- Centre body of a two-filament printer feeder; guides both filaments, including soft ones, between their wheels.
- Datum: x from the middle; y downstream and z toward the carriage from the motors' axis. Both sides mirror.
- Paths: x 9, z −4.55. Collet rings 7 x 5 mm at the inlet, y −33, for 4 mm guide tubes that end at y −24; 4 mm liners from y −11 to the outlet, y 21.
- Drive axis: y −16.85, z 0, in an 8 x 2.5 mm bearing at x 1.5 to 4. Idler's 3 mm axle 9.1 mm below, from x 3. Gripping wheels: 7.8 mm; coupling teeth: 10.1 mm, x 16 to 20. Motor's 5 mm shaft: to x 16.
- Lever: from x 4.3, swings 75° on a 3 mm pin at y 2, z −12.
- Side shell: meets at x 19.5, with a notch 9 mm square round the mount's screw, from y 12.5 to the outlet and out to x 23.5; 3 mm dowel at y 0, z 16; M3 screws at (y, z) = (−15.5, 15.5), (15.5, ±15.5).
- M3 thumbscrew: x 13, y −28.5, entering at z −16.8.
- Hotend mount: M3 at x 19, z −4.55; pull 104 N.
- Pinch 60 N; air 45 °C.
- 1,000 a year; no mould budget.

The bores come in from five directions and a mould is ruled out, so I laser-sinter the block in PA12 and ream only the seats that need accuracy.

The bearing seat is 7.92 mm, which holds the 8 mm ring 0.08 mm tight. The pin and dowel holes are 2.97 mm.

For soft filament, the walls reach to 2.7 mm from the wheels' centreline on both sides, with 0.4 mm of room round the gripping wheels. The bore is 2.2 mm, and a funnel after the nip catches the filament's tip.

The shell screws start in open recesses, behind walls 3.5 mm thick, so their heads can be reached from the middle. Threads cut in PA12 would wear, so the thumbscrews and mount screws get 4 mm holes for brass inserts. Lugs 8 mm square carry the mount's inserts out to x 19. Pockets from both sides save mass and leave a 4 mm web in the middle.

The part in FreeCAD (millimetres):

```python
"""Block."""

import math
import FreeCAD as App
import Part
from FreeCAD import Vector

BOLT_SQUARE = 31
SHAFT_D = 5
MOTOR_SHAFT = 20
BLOCK_X = 19.5
SHELL_X = 33
PLATE = 3
MOTOR_X = SHELL_X + PLATE
HALF, CORNER, FRONT = 21, 3.5, -33
M3_CLEAR = 3.4
BOLT = BOLT_SQUARE / 2
BOLTS = [(-BOLT, BOLT), (BOLT, BOLT), (BOLT, -BOLT)]
DOWEL = (0, 16)
DOWEL_L = 10
MODULE, PINION_TEETH, GEAR_TEETH = 0.5, 17, 50
CENTRE_PLAY = 0.1
DRIVE_Y = -MODULE * (PINION_TEETH + GEAR_TEETH) / 2 - CENTRE_PLAY
PATH_X = 9
FILAMENT_D = 1.75
BORE_D, NIP, BITE = 2.2, 2.7, 0.125  # each wheel's teeth sink so far into PLA at the drawn tension
SYNC_MODULE = 0.5
SYNC_TEETH = 18
SYNC_SHIFT = 0.1
SYNC_W = 4
GRIP_MODULE = 0.3
GRIP_TEETH = 24
GRIP_W = 3.6
GROOVE_D = 7.6
WHEEL_L = 14
WHEEL_END = 0.6
SYNC_D, GRIP_D = SYNC_MODULE * (SYNC_TEETH + 2 + 2 * SYNC_SHIFT), GRIP_MODULE * (GRIP_TEETH + 2)
CENTRES = GROOVE_D + FILAMENT_D - 2 * BITE  # the idler rides on the filament
IDLER, PATH_Z = (DRIVE_Y, -CENTRES), -CENTRES / 2
GRIP_X = PATH_X - GRIP_W / 2
WHEEL_X = GRIP_X - WHEEL_END
SYNC_X = WHEEL_X + WHEEL_L - WHEEL_END - SYNC_W
BEARING_D = 8
BEARING_W = 2.5
LEAD = 0.3
PIN_D = 3
AXLE_L = 19.8
PIVOT_X = 1
PLAY = 0.3
LEVER_X = 4.3
CHEEK_X = 24.3
LEVER_BOTTOM = -22.6
ROOF = -16.8
LIP_T = 1.5
AXLE_X = CHEEK_X - LIP_T - AXLE_L  # pressed into both cheeks up to the lip, and shut in by the block
PIVOT, BOSS_R, ROOF_Y = (2, -12), 3.4, -23
BACK = [(PIVOT[0] + 2, PIVOT[1] - 2.7), (-8, LEVER_BOTTOM)]  # the lever's sloping back
OPEN, SWUNG = 3.5, 75  # the thumbscrew stops the lever; with it out, the lever swings clear of the wheels until its back meets the block
SHUT = -math.degrees((CENTRES - SYNC_D + 2.25 * SYNC_MODULE) / (PIVOT[0] - DRIVE_Y))  # with no filament, the synchronising teeth bottom
SCREW_X = 13
SCREW_Y = -28.5
SCREW_L = 22
SHANK_L = 15
CHIN_Y, CHIN_Z = -30, CORNER - HALF
CASE = [(FRONT, CHIN_Z), (CHIN_Y, -HALF), (HALF - CORNER, -HALF), (HALF, CORNER - HALF), (HALF, HALF - CORNER), (HALF - CORNER, HALF), (-HALF, HALF)]
BROW = [(-HALF, 17.5), (-30, 8.5), (FRONT, 2)]  # the block's outline goes on from the case's down to the inlet face
RECESS_X = 16
RECESS_Z = 11.7
RECESS_Y = 11.7
PIN_SEAT = 2.97
BEARING_SEAT = 7.92
RING_SEAT = 6.92
RING_L = 5
CLIP_T = 1
COLLET_ROOM_D, COLLET_ROOM = 6.3, RING_L + CLIP_T + PLAY  # below the ring's shoulder, to press the collet in and free the tube
TUBE_SEAT = 4.2
TUBE_END = -24
LINER_Y = -11
LINER_SEAT = 3.9
LINER_GRIP = 3
INSERT_D, INSERT_L = 4, 5  # inserts for the thumbscrews and the hotend mount
MOUNT_X = 19
LUG = 8

X, Y, Z = Vector(1, 0, 0), Vector(0, 1, 0), Vector(0, 0, 1)


def polygon(points):
    """The flat face within a closed line through the points."""
    return Part.Face(Part.makePolygon(points + points[:1]))


def across(x, points):
    """A face square to the motors' axis: its points are in (y, z)."""
    return polygon([Vector(x, y, z) for y, z in points])


def swung(point, angle):
    """Where a point of the lever lies when this is opened by an angle."""
    turn = math.radians(angle)
    y, z = point[0] - PIVOT[0], point[1] - PIVOT[1]
    return (PIVOT[0] + y * math.cos(turn) - z * math.sin(turn),
            PIVOT[1] + y * math.sin(turn) + z * math.cos(turn))


def lever_room():
    """The room in which a lever swings, open below; its rear wall is the back of the lever when swung clear."""
    near, far = [swung(point, SWUNG) for point in BACK]
    top = PIVOT[1] + BOSS_R + 0.4
    x = LEVER_X - PLAY
    room = across(x, [
        (FRONT - 1, ROOF), (FRONT - 1, far[1]), far, near, (near[0], top), (ROOF_Y, top), (ROOF_Y, ROOF),
    ]).extrude(X * BLOCK_X)
    return room.multiFuse([
        Part.makeCylinder(GRIP_D / 2 + 0.4, BLOCK_X, Vector(x, *IDLER), X),
        Part.makeCylinder(BOSS_R + PLAY, BLOCK_X, Vector(x, *PIVOT), X),
    ])


def hole(diameter, depth, x, point):
    """A hole's cylinder, from x inwards."""
    return Part.makeCylinder(diameter / 2, depth, Vector(x, *point), Vector(-1, 0, 0))


block = across(0, CASE + BROW).extrude(X * BLOCK_X)
# lug for the hotend mount
block = block.fuse(Part.makeBox(LUG, LUG, LUG, Vector(MOUNT_X - LUG / 2, HALF - LUG, PATH_Z - LUG / 2)))

# Recesses for the screw heads, the front one with a rib in its middle
recess = [(0, FRONT), (RECESS_X, FRONT), (RECESS_X, -9), (4, -9), (2, -RECESS_Y), (0, -RECESS_Y)]
block = block.cut(polygon([Vector(x, y, RECESS_Z) for x, y in recess]).extrude(Z * HALF))
for z in (RECESS_Z, -RECESS_Z - HALF):
    block = block.cut(Part.makeBox(RECESS_X, HALF, HALF, Vector(0, RECESS_Y, z)))

# lightening pocket
pocket = across(BLOCK_X, [
    (-25.5, 4), (-21.5, 6.7), (7, 6.7), (7, -0.5), (13, -0.5), (13, 9.7), (-23.5, 9.7), (-28, 6.7),
]).extrude(X * (2 - BLOCK_X))
pocket = pocket.makeFillet(1.4, [edge for edge in pocket.Edges if edge.BoundBox.XLength > 1])
block = block.cut(pocket)

# room for the lever and the wheels, close round the nip
block = block.cut(lever_room())
block = block.cut(Part.makeCylinder(GRIP_D / 2 + 0.4, BLOCK_X, Vector(LEVER_X - PLAY, DRIVE_Y, 0), X))
block = block.cut(Part.makeBox(BLOCK_X, 2 * NIP, 4, Vector(LEVER_X - PLAY, DRIVE_Y - NIP, PATH_Z - 2)))

# groove in which the axle's end swings; its floor is the inward stop
reach = math.dist(PIVOT, IDLER)
inner, outer = [
    tuple(p + (i - p) * (reach + side * (PIN_D + 1) / 2) / reach for p, i in zip(PIVOT, IDLER))
    for side in (-1, 1)
]
behind, ahead = [
    (IDLER[0] - side * (IDLER[1] - PIVOT[1]) * (PIN_D + 1) / 2 / reach,
     IDLER[1] + side * (IDLER[0] - PIVOT[0]) * (PIN_D + 1) / 2 / reach)
    for side in (-1, 1)
]
arcs = [
    [(outer, SHUT), (outer, OPEN), (outer, SWUNG)],
    [(outer, SWUNG), (ahead, SWUNG), (inner, SWUNG)],
    [(inner, SWUNG), (inner, OPEN), (inner, SHUT)],
    [(inner, SHUT), (behind, SHUT), (outer, SHUT)],
]
groove = Part.Wire([
    Part.Arc(*[Vector(AXLE_X - PLAY, *swung(point, angle)) for point, angle in arc]).toShape()
    for arc in arcs
])
block = block.cut(Part.Face(groove).extrude(X * (LEVER_X - AXLE_X)))

# room for the synchronising teeth
sync_x, sync_r = SYNC_X - 1, (SYNC_D + 1) / 2
top_front, top_rear = [Vector(sync_x, DRIVE_Y + side * sync_r, 0) for side in (-1, 1)]
low_front, low_rear = [Vector(sync_x, DRIVE_Y + side * sync_r, -CENTRES) for side in (-1, 1)]
slot = Part.Wire([
    Part.Arc(top_front, Vector(sync_x, DRIVE_Y, sync_r), top_rear).toShape(),
    Part.LineSegment(top_rear, low_rear).toShape(),
    Part.Arc(low_rear, Vector(sync_x, DRIVE_Y, -CENTRES - sync_r), low_front).toShape(),
    Part.LineSegment(low_front, top_front).toShape(),
])
block = block.cut(Part.Face(slot).extrude(X * BLOCK_X))

# bearing seat, relieved for the inner ring, and the pivot pin's
seat_x = LEVER_X - PLAY
block = block.cut(hole(BEARING_SEAT, BEARING_W, seat_x, (DRIVE_Y, 0)))
block = block.cut(
    Part.makeCone(BEARING_SEAT / 2, BEARING_SEAT / 2 + LEAD, LEAD, Vector(seat_x - LEAD, DRIVE_Y, 0), X)
)
block = block.cut(hole(BEARING_D - 1.4, LEVER_X, seat_x, (DRIVE_Y, 0)))
block = block.cut(hole(PIN_SEAT, LEVER_X - PIVOT_X, seat_x, PIVOT))

block = block.cut(hole(SHAFT_D + 2, BLOCK_X - MOTOR_X + MOTOR_SHAFT + 1.5, BLOCK_X, (0, 0)))  # room for the motor's shaft
block = block.cut(hole(PIN_SEAT, DOWEL_L / 2, BLOCK_X, DOWEL))
for bolt in BOLTS:
    block = block.cut(hole(M3_CLEAR, BLOCK_X - RECESS_X + 1, BLOCK_X, bolt))

# filament path: seats for collet, tube and liner, and a funnel into each bore
path = [
    (0, FRONT), (RING_SEAT / 2, FRONT), (RING_SEAT / 2, FRONT + RING_L), (COLLET_ROOM_D / 2, FRONT + RING_L),
    (COLLET_ROOM_D / 2, FRONT + COLLET_ROOM), (TUBE_SEAT / 2, FRONT + COLLET_ROOM + 0.8), (TUBE_SEAT / 2, TUBE_END),
    (BORE_D / 2, TUBE_END + 1), (BORE_D / 2, DRIVE_Y), (BORE_D / 2 + 0.4, DRIVE_Y + NIP), (BORE_D / 2, DRIVE_Y + NIP + 1.5),
    (BORE_D / 2, LINER_Y), (LINER_SEAT / 2, LINER_Y), (LINER_SEAT / 2, LINER_Y + LINER_GRIP),
    (TUBE_SEAT / 2, LINER_Y + LINER_GRIP + 0.5), (TUBE_SEAT / 2, HALF), (0, HALF),
]
block = block.cut(
    polygon([Vector(PATH_X + r, y, PATH_Z) for r, y in path]).revolve(Vector(PATH_X, 0, PATH_Z), Y, 360)
)

# room for the thumbscrew's tip
screw = Vector(SCREW_X, SCREW_Y, ROOF)
block = block.cut(Part.makeCylinder(M3_CLEAR / 2, SCREW_L - SHANK_L + 1, screw, Z))

# the holes for the thumbscrew's insert and the hotend mount's
block = block.cut(Part.makeCylinder(INSERT_D / 2, INSERT_L + 1, screw, Z))
block = block.cut(
    Part.makeCylinder(INSERT_D / 2, INSERT_L + 1, Vector(MOUNT_X, HALF, PATH_Z), Vector(0, -1, 0))
)

result = block.fuse(block.mirror(Vector(0, 0, 0), X)).removeSplitter()
Part.show(result)
```
